- The lifting force of a patient lift goes through this part, from a pinned sleeve on the pump's ram up to the carriage's cross tube.
- Datum: the axis of the cross tube, which is 32 mm in diameter and horizontal. All depths are below it, on the ram's vertical axis.
- An 8 mm cross pin, square to the cross tube, joins the part to the sleeve at a depth of 191. For a lower seat, the carriage is set 46 mm lower on the same pin.
- The part passes through a plastic collar in the sleeve's top, with a bore of 26.
- The ram's end is at a depth of 307, or 261 in the lower setting, and mustn't be touched.
- Load: 2720 N of thrust, through the pin.
- Wet rooms; 2,000 a year.

This is a short strut that a pin must cross at two places. A 25 x 2 tube in S355 runs in the 26 mm collar with half a millimetre all round. It is sawn, drilled and powder-coated.

The top is notched to the 32 mm cross tube, so the thrust goes into a close joint that is welded all round. Two 8.2 mm holes go through both walls, at depths of 191 and 145; the upper one gives the lower seat. The pin bears on two walls, 2720 / (2 x 2 x 8) = 85 MPa. Across the hole, 112 mm² of steel is left, at 24 MPa. A thicker wall would only add mass.

The tube ends at a depth of 252. In the lower setting that is still 9 mm above the ram, so the pin always carries the load and the setting can't be upset by the tube standing on the ram.

CAD program (OpenSCAD, mm):

```openscad
/*
Push tube, along the ram's axis.

Z is the height above the floor with the ram down. The cross tube's axis, from which the depths are counted, is at z = 787.
*/

$fn = 96;

CROSSBAR_D = 32;
FRAME_D = 25;
LIGHT_D = 25;
LIGHT_WALL = 2;
CROSSBAR_Z = 787;
PUSH_TUBE_Z = 535;
HEIGHT_PIN_Z = 596;
HEIGHT_STEP = 46;
RAM_PIN_HOLE = 8.2;

// How far from the host's axis a tube is sawn, so that its notch leaves a land of 1.
function ear(host, tube) = round(10 * sqrt(pow(host / 2, 2) - pow(tube / 2 - 1, 2))) / 10;

// A hole or notch right through a tube.
module across(rotation, z, d, span = 50) {
    translate([0, 0, z])
        rotate(rotation)
            cylinder(d = d, h = span, center = true);
}

PUSH_TUBE_TOP = CROSSBAR_Z - ear(CROSSBAR_D, FRAME_D);

module stem_notch() {
    across([90, 0, 0], CROSSBAR_Z, CROSSBAR_D);
}

module pin_holes() {
    for (k = [0, 1])  // the upper hole sets the seat lower
        across([0, 90, 0], HEIGHT_PIN_Z + k * HEIGHT_STEP, RAM_PIN_HOLE);
}

difference() {
    translate([0, 0, PUSH_TUBE_Z])
        linear_extrude(height = PUSH_TUBE_TOP - PUSH_TUBE_Z)
            difference() {
                circle(r = LIGHT_D / 2);
                circle(r = LIGHT_D / 2 - LIGHT_WALL);
            }
    stem_notch();
    pin_holes();
}
```
